Driven pulley on the input of a robot's wrist reducer.

- Belt: HTD 5M, 9 mm wide, 475 mm long.
- Driving pulley: 26 teeth, with a guide flange on each side. Shaft distance 175 mm, with 1.5 mm of adjustment either way.
- Datum: shoulder of the input shaft. From it the shaft is 11 mm in diameter and 12.5 mm long, with a 4 mm key that stands 1.6 mm out of the shaft over 11.5 mm of length.
- An end screw with a 16 mm washer clamps the part against the shoulder.
- Peak torque 0.9 N m in both directions, up to 6,400 rpm.
- Runs dry under a cover.
- Yearly need: 30.

The belt's length gives the tooth count. Less two spans of 175 mm, 125 mm lies round the pulleys, half of all their teeth at 5 mm pitch. That is 50 teeth, and 50 - 26 = 24. The outside diameter is then 37.06 mm.

The driving pulley already guides the belt, so this one has no flanges. It is 13 mm wide instead, 4 mm more than the belt, which leaves room for small errors in line. The width also stands 0.5 mm beyond the shaft's end, so the washer clamps the pulley.

At peak the key carries 0.9 / 0.0055 = 164 N on 1.6 x 11.5 mm, about 9 MPa. Aluminium bears that easily and keeps the inertia low, so I use 6061. The blank is turned, the HTD grooves are milled and the 4 mm keyway is broached. The bore is chamfered by 0.5 mm at both ends.

CAD program (CadQuery, mm):

```python
"""Wrist pulley."""

import math
import cadquery as cq

KEYS = {8: (3, 1.4), 11: (4, 1.8), 19: (6, 2.8)}  # DIN 6885: width, depth in the hub
BELT_PITCH = 5
BELT_LINE = 0.57
GROOVE_R, GROOVE_DEPTH, GROOVE_FLANK, LAND_R = 1.6, 2.2, 6, 0.45
NARROW = 9
PLAIN_PLAY = 4
WRIST_TEETH = 24


def sin(angle):
    return math.sin(math.radians(angle))


def cos(angle):
    return math.cos(math.radians(angle))


def turned(profile):
    """Revolves (diameter, z) corners about Z."""
    return (
        cq.Workplane("XZ")
        .polyline([(d / 2, z) for d, z in profile])
        .close()
        .revolve(360, (0, 0, 0), (0, 1, 0))
    )


def tip_d(teeth):
    return round(teeth * BELT_PITCH / math.pi - 2 * BELT_LINE, 2)


def groove_arcs(teeth):
    """An HTD 5M groove along X: the centres of its root and of the round on one land."""
    r = tip_d(teeth) / 2
    root = r - GROOVE_DEPTH + GROOVE_R
    across, out = GROOVE_R + LAND_R, r - LAND_R
    along = math.sqrt(out ** 2 - (across - root * sin(GROOVE_FLANK)) ** 2) - root * cos(GROOVE_FLANK)
    return (root, 0), (
        root + along * cos(GROOVE_FLANK) - across * sin(GROOVE_FLANK),
        along * sin(GROOVE_FLANK) + across * cos(GROOVE_FLANK),
    )


def toothed_blank(teeth, face, bore):
    d, ((root, _), (x, y)) = tip_d(teeth), groove_arcs(teeth)
    blank = turned([(bore + 1, 0), (d, 0), (d, face), (bore + 1, face), (bore, face - 0.5), (bore, 0.5)])

    foot = (root - GROOVE_R * sin(GROOVE_FLANK), GROOVE_R * cos(GROOVE_FLANK))
    top = (x + LAND_R * sin(GROOVE_FLANK), y - LAND_R * cos(GROOVE_FLANK))
    land, air = [(k * x / math.hypot(x, y), k * y / math.hypot(x, y)) for k in (d / 2, d / 2 + 1)]
    middle = (math.degrees(math.atan2(y, x)) + GROOVE_FLANK - 90) / 2
    crest = (x + LAND_R * cos(middle), y + LAND_R * sin(middle))
    groove = (
        cq.Workplane("XY")
        .moveTo(foot[0], -foot[1])
        .threePointArc((root - GROOVE_R, 0), foot)
        .lineTo(*top)
        .threePointArc(crest, land)
        .lineTo(*air)
        .lineTo(air[0], -air[1])
        .lineTo(land[0], -land[1])
        .threePointArc((crest[0], -crest[1]), (top[0], -top[1]))
        .close()
        .extrude(face)
        .val()
    )
    grooves = cq.Workplane("XY").polarArray(0, 0, 360, teeth).eachpoint(lambda loc: groove.moved(loc))
    return blank.cut(grooves)


teeth = WRIST_TEETH
face = NARROW + PLAIN_PLAY
bore = 11

key_w, key_depth = KEYS[bore]
keyway = cq.Workplane("XY").box(bore / 2 + key_depth, key_w, face, centered=(False, True, False))

result = toothed_blank(teeth, face, bore).cut(keyway)
```
